Inside a camera head a worm turns the tilt wheel above it. This part holds the worm's two bearings on the housing's floor. Datum: middle of the worm, on its axis x; z up; mm.

- Worm: 18 in diameter and 20 long, on two 8 × 19 × 6 bearings whose outer faces are at x ±25.
- Wheel: 10 wide, 52 in diameter, its axis 33 above and square to the worm's.
- Floor at z −17, with M4 screws coming up at (±10, ±12.5).
- A plate on each end holds its bearing, with M3 screws at y ±13, z 0.
- The wheel pushes the worm along its axis with 84 N in service and 170 N at peak.
- The worm needs a store of grease round it.
- A shaft coupling begins at x 31.

150 heads a year, one in each.

Both bearings must share one line, or the worm will bind. A single bore of 18.99 therefore runs through the whole block and is finished in one pass. It is slightly tight on the bearings and leaves 0.5 mm round the worm for grease.

The block is milled from 6061 aluminium, 50 × 34 × 30, with its foot at z −17. From above, a slot of 37 × 13 opens the bore to the wheel. At the block's top the wheel is 33 long, so it clears the slot's ends by nearly 2 mm, and its sides by 1.5. Below the axis the bore stays closed and holds the grease.

Thrust passes through the bearings to the end plates, so each end has two M3 threads, 7 deep, with 2 mm of metal left to the bore. Four M4 threads, 8 deep, take the floor screws. They lie beside the bore, so they don't break into it.

CAD program (CadQuery, mm):

```python
"""Worm block. The worm's axis is X."""

import cadquery as cq

PITCH = {2: 0.4, 3: 0.5, 4: 0.7, 5: 0.8, 6: 1, 8: 1.25, 10: 1.5, 12: 1.75}
LEAD_IN = 0.5
TILT_DROP = 66
HOUSING_H = 124
B698 = (8, 19, 6)
N7 = 0.02  # under size, for an outer ring that turns or has no clip
WORM_SEAT = B698[1] - N7 / 2
FRAME_WALL = 8
FRAME_Z = (TILT_DROP - HOUSING_H, TILT_DROP)
FLOOR_Z = FRAME_Z[0] + FRAME_WALL
WORM_TEETH = 50
WORM_PD = 16
WORM_WHEEL_W = 10
WORM_Z = -(WORM_TEETH + WORM_PD) / 2
BLOCK_L, BLOCK_W, BLOCK_H, BLOCK_SCREWS, RETAINER_SCREW_Y = 50, 34, 30, [(a * 10, b * 12.5) for a in (-1, 1) for b in (-1, 1)], 13
SIDES = (-1, 1)


def tapped(body, face, points, d, depth):
    """A blind thread, with the core hole three pitches deeper."""
    return (
        body.faces(face)
        .workplane(origin=(0, 0, 0))
        .pushPoints(points)
        .cboreHole(d - PITCH[d], d, depth, depth + 3 * PITCH[d])
    )


foot = FLOOR_Z - WORM_Z
bore = cq.Workplane("YZ").circle(WORM_SEAT / 2).extrude(BLOCK_L / 2, both=True)
window = (
    cq.Workplane("XY")
    .box(37, WORM_WHEEL_W + 3, BLOCK_H, centered=(True, True, False))
    .edges("|Z")
    .fillet(3.5)
)
block = (
    cq.Workplane("XY", origin=(0, 0, foot))
    .box(BLOCK_L, BLOCK_W, BLOCK_H, centered=(True, True, False))
    .cut(bore)
    .faces("<X or >X")
    .edges("%CIRCLE")
    .chamfer(LEAD_IN)
    .cut(window)
)
for end in ("<X", ">X"):
    block = tapped(block, end, [(b * RETAINER_SCREW_Y, 0) for b in SIDES], 3, 7)
block = tapped(block, "<Z", BLOCK_SCREWS, 4, 8)

result = block
```
